Six small sliding saddles in a guitar bridge each need a screw that moves them along the string and stays put itself. That makes 720 a year.

Take the outside of the bridge's front wall as zero. The bridge is 12.5 mm across, with walls 1.5 mm thick and a 9.5 mm pocket between them. The front wall has a 3.1 mm hole, the back wall a 2.5 mm hole, in line. The saddle is 3 mm thick, tapped M3 x 0.5, and travels until its back face is 10.4 mm from zero.

The string passes about 5.4 mm above the screw's axis at the front. Only a few newtons act along the screw, but any end play shows up as a shift in pitch. The owner turns it from the front with a small flat screwdriver. Sweaty hands rest nearby.

The screw must turn without travelling, so it needs a stop at each wall. The head, 4.6 mm across and 2 mm thick, bears on the front wall and stays well below the string. Behind the back wall a 1.9 mm groove takes a standard DIN 6799 clip. The groove starts 0.05 mm beyond the wall and is 0.55 mm wide for a 0.5 mm clip, so end play stays near 0.1 mm.

The M3 thread ends 10.5 mm from the head, just past the saddle's last position. From there the shank is 2.4 mm and runs in the smaller hole. The whole shank is 14.3 mm long. One turn moves the saddle 0.5 mm, fine enough to set an octave by ear.

I turn it from free-cutting brass, mill a 1 mm slot in the head, and nickel-plate it against sweat.

CAD program (CadQuery, mm):

```python
"""Saddle screw."""

import cadquery as cq

BRIDGE_W = 12.5
SCREW_D = 3
SCREW_THREAD_L = 10.5
SCREW_HEAD = (4.6, 2)
SCREW_TIP_D = 2.4
SCREW_L = 14.3
CLIP_GROOVE = 1.9
CLIP_T = 0.5


def turned(*outline):
    """A round piece from (radius, z) corners."""
    return cq.Workplane("XZ").polyline(outline).close().revolve(360, (0, 0, 0), (0, 1, 0))


GROOVE_Z = -BRIDGE_W - 0.05  # the clip lies just behind the bridge

r, tip, (head_d, head_t) = SCREW_D / 2, SCREW_TIP_D / 2, SCREW_HEAD
groove = (
    cq.Workplane("XY", origin=(0, 0, GROOVE_Z))
    .circle(r)
    .circle(CLIP_GROOVE / 2)
    .extrude(-CLIP_T - 0.05)
)
slot = cq.Workplane("XY", origin=(0, 0, head_t)).box(head_d + 1, 1, head_t)
screw = (
    turned((0, -SCREW_L), (tip - 0.2, -SCREW_L), (tip, 0.2 - SCREW_L), (tip, -SCREW_THREAD_L), (r, r - tip - SCREW_THREAD_L), (r, 0),
           (head_d / 2, 0), (head_d / 2, head_t), (0, head_t))
    .cut(groove)
    .cut(slot)
)

result = screw
```
